Please design the bracket for the left gearmotor of a pool robot, inside its dry box.

Take the output shaft's axis, where it leaves the motor's face, as zero; x runs outward along the shaft, y rearward, z up. The face has M3 threads, 6 deep, on a 31 mm circle centred at y 7, one every 60 degrees from straight rearward. Round the shaft is a boss 12 mm across and 6 long. The box's floor offers two screw bosses at x 11, y 11.5 and 21.2, with tops at z -14.5, for 2.9 mm tapping screws driven from above. A rib 1.6 mm thick runs through both bosses from the front wall to the rear one, level with their tops. The motor's tail rests on a saddle.

Room: y -13 to 27, up to z 21. A sloping wall cuts the lower front corner, 19.4 mm from the motor's centre line at y 7, facing forward and 28 degrees off straight down. The motor weighs 200 g and gives 2 N m at its peak. The shaft's bearing is fixed, so the bracket must adapt to it. 20,000 a year.

An angle does this: an upright face for the motor and a foot on the floor. The foot points outward, away from the motor's body, so a screwdriver reaches both screws from above. It is 17 mm long.

I use 2 mm aluminium 5052, stamped from strip, with the foot then bent to an inside radius of 2 mm. Only three of the six motor threads are used, the rearward one and the two on top. The lower front of the plate is stepped back to clear the sloping wall.

At 2 N m the foot tries to tip about its rear edge. The screws stand 14.7 and 5 mm from it, so the farther one pulls with 2,000 × 14.7 / (14.7² + 5²) = 122 N.

The foot's holes are 3.4 mm for 2.9 mm screws. That play lets the motor line up with the fixed bearing sideways, but not in height, before the screws are tightened. The hole round the motor's boss is 12.5 mm.

In height the motor shifts on the plate instead, as the foot sits on the floor's bosses. A 12.1 mm hole would leave the motor's boss only 0.05 mm each way; 12.5 mm leaves it 0.25 mm. The M3 screws in their 3.4 mm holes then leave 0.2 mm each way, and a jig sets the shaft as high above the foot as the bearing stands above the floor's bosses while they are tightened.

The part in OpenSCAD (millimetres):

```openscad
// Left motor plate, drawn in the robot's coordinates: the brief's zero is at x 76, y 32, z 126.

$fn = 96;
eps = 0.01;

DRIVE_Y = 32;
SEAM_Z = 126;
BOX_Z = 147;
MOTOR_OFFSET = 7;
MOTOR_FACE_X = 76;
MOTOR_PCD = 31;
MOTOR_Y = DRIVE_Y + MOTOR_OFFSET;
MOTOR_SCREWS = [for (a = [0:60:120]) [MOTOR_OFFSET + MOTOR_PCD / 2 * cos(a), MOTOR_PCD / 2 * sin(a)]];
// the bent foot of a motor plate: its reach and its underside
MOTOR_FOOT = 17;
MOTOR_FOOT_Z = 111.5;
BEND_R = 2;
MOTOR_FOOT_SCREWS = [for (y = [43.5, 53.2]) [MOTOR_FACE_X + 11, y]];
TROUGH_HALF = 20;
PLATE_T = 2;
SMALL_CLEAR = 3.4;
CORNER_R = 1.5;

x = MOTOR_FACE_X;
z = MOTOR_FOOT_Z;
t = PLATE_T;

front = MOTOR_Y - TROUGH_HALF + 0.9;
step = DRIVE_Y - 6;
rear = MOTOR_Y + TROUGH_HALF - 0.8;
top = BOX_Z - 1.5;

function arc(c, r, a, b, n = 24) =
    [for (i = [0:n]) c + r * [cos(a + (b - a) * i / n), sin(a + (b - a) * i / n)]];

// A straight hole along z.
module bore(d, a, b) {
    translate([0, 0, a - eps])
        cylinder(d = d, h = b - a + 2 * eps);
}

// Outline (y, z) of a motor plate, down to that height, with every corner rounded.
module motor_plate_outline(foot) {
    offset(r = CORNER_R) offset(r = -2 * CORNER_R) offset(delta = CORNER_R)
        polygon([
            [step, foot], [rear, foot], [rear, top],
            [front, top], [front, SEAM_Z], [step, SEAM_Z - 8]
        ]);
}

// Section (x, z) of the bent sheet.
module section() {
    bend = [x + t + BEND_R, z + t + BEND_R];
    polygon(concat(
        arc(bend, BEND_R + t, 180, 270),
        [[x + MOTOR_FOOT, z], [x + MOTOR_FOOT, z + t]],
        arc(bend, BEND_R, 270, 180),
        [[x + t, BOX_Z], [x, BOX_Z]]
    ));
}

// The waste outside a rounded corner in the +x +y direction.
module corner_waste(r) {
    translate([-r, -r])
        difference() {
            square(r + eps);
            circle(r);
        }
}

difference() {
    intersection() {
        rotate([90, 0, 90])
            linear_extrude(x + MOTOR_FOOT + 1)
                motor_plate_outline(z - 5);
        rotate([90, 0, 0])
            linear_extrude(160, center = true)
                section();
    }

    // free corners of the foot
    translate([x + MOTOR_FOOT, 0, z - eps])
        linear_extrude(t + 2 * eps) {
            translate([0, rear]) corner_waste(CORNER_R);
            translate([0, step]) mirror([0, 1]) corner_waste(CORNER_R);
        }

    translate([x, DRIVE_Y, SEAM_Z])
        rotate([90, 0, 90]) {
            bore(12.5, 0, t); // wide of the motor's 12 mm boss, so that the shaft's height can be set within the M3 screws' play
            for (p = MOTOR_SCREWS)
                translate(p) bore(SMALL_CLEAR, 0, t);
        }

    for (p = MOTOR_FOOT_SCREWS)
        translate(p) bore(SMALL_CLEAR, z, z + t);
}
```
